A 40 mm tube telescopes in a 48 mm tube with a 2 mm wall, both anodised, in the mast of an outdoor repair stand. The mouth of the outer tube needs a bearing that keeps metal off metal; two identical pieces per stand make it, 40,000 a year.

Measured from the outer tube's rim, a collar's shoulder sits 3 mm above. That shoulder has two openings 3 mm wide, on opposite sides, which can locate the bearing: a slit right through the collar, and a notch 2.4 mm deep that ends 23.4 mm from the tubes' axis. Inside the outer tube a rib, 2.6 mm wide and 1.5 mm high, runs full length, a quarter turn from both openings, and must pass. A guide on the inner tube has to be stopped 60 mm below the rim, so that the tubes cannot be pulled apart. Side load is about 1 kN.

Acetal slides well on anodised aluminium and hardly swells in the wet. Two half shells suit the rib: with 3 mm between them it passes with 0.2 mm on each side. They can also be moulded lying down, so the running face needs no draft along the tube.

Each half is 1.7 mm thick. The bore is 40.2 mm for a close sliding fit, and the outside is 43.6 mm in the 44 mm tube. The shell goes 60 mm down, where its end stops the guide. Spread over 60 × 40 mm, 1 kN is about 0.4 MPa.

A lip, 3 mm thick and 47.6 mm across, lies on the rim and is trapped under the collar's shoulder, so the pull-out load goes into the collar. A key 2.6 mm wide stands 2 mm above the lip, in one of the openings, and stops the shell from turning. The gate sits on a small flat of the lip, where its mark touches nothing.

CAD program (CadQuery, mm):

```python
"""Liner."""

from math import radians, tan
import cadquery as cq

DRAFT, CORE_DRAFT = 1, 0.5
PLAY = 0.2
LOWER_D = 48
UPPER_D = 40
TUBE_WALL = 2
LINER_L = 60
LINER_LIP = 3
SHELL_GAP = 1.5
SHELL_D = LOWER_D - 2 * TUBE_WALL - 2 * PLAY
KEY_H, KEY_R = 2, 23  # the liners' keys
GATE_FLAT = 23  # on the liner's lip, from the mast's axis
SLIT = 3


def slope(depth, angle=CORE_DRAFT):
    return depth * tan(radians(angle))


def bar(d):
    """A round bar along z, longer than the liner both ways."""
    return cq.Workplane("XY").circle(d / 2).extrude(2 * LINER_L, both=True)


def half_disc(d, bottom, top):
    """Half a round bar along z, with its ends drafted toward +y."""
    return (
        cq.Workplane("ZX", origin=(0, SHELL_GAP, 0))
        .center((top + bottom) / 2, 0)
        .rect(top - bottom, 2 * d)
        .extrude(d / 2, taper=CORE_DRAFT)
        .intersect(bar(d))
    )


# a flat keeps the gate's vestige off the collar
gate_flat = (
    cq.Workplane("XY")
    .polyline([
        (GATE_FLAT, SHELL_GAP),
        (LOWER_D, SHELL_GAP),
        (LOWER_D, LOWER_D / 2),
        (GATE_FLAT - slope(LOWER_D / 2 - SHELL_GAP, DRAFT), LOWER_D / 2),
    ])
    .close()
    .extrude(LINER_L, both=True)
)

# a key that stands in the height collar's slit or notch
key = (
    cq.Workplane("ZX", origin=(0, UPPER_D / 2 - 1, 0))
    .center(LINER_LIP, 0)
    .rect(2 * KEY_H, SLIT - 2 * PLAY)
    .extrude(KEY_R - UPPER_D / 2 + 1, taper=CORE_DRAFT)
)

liner = (
    half_disc(SHELL_D, -LINER_L, 1)
    .union(half_disc(LOWER_D - 2 * PLAY, 0, LINER_LIP))
    .cut(gate_flat)
    .union(key)
    .cut(bar(UPPER_D + PLAY))
)

result = liner
```
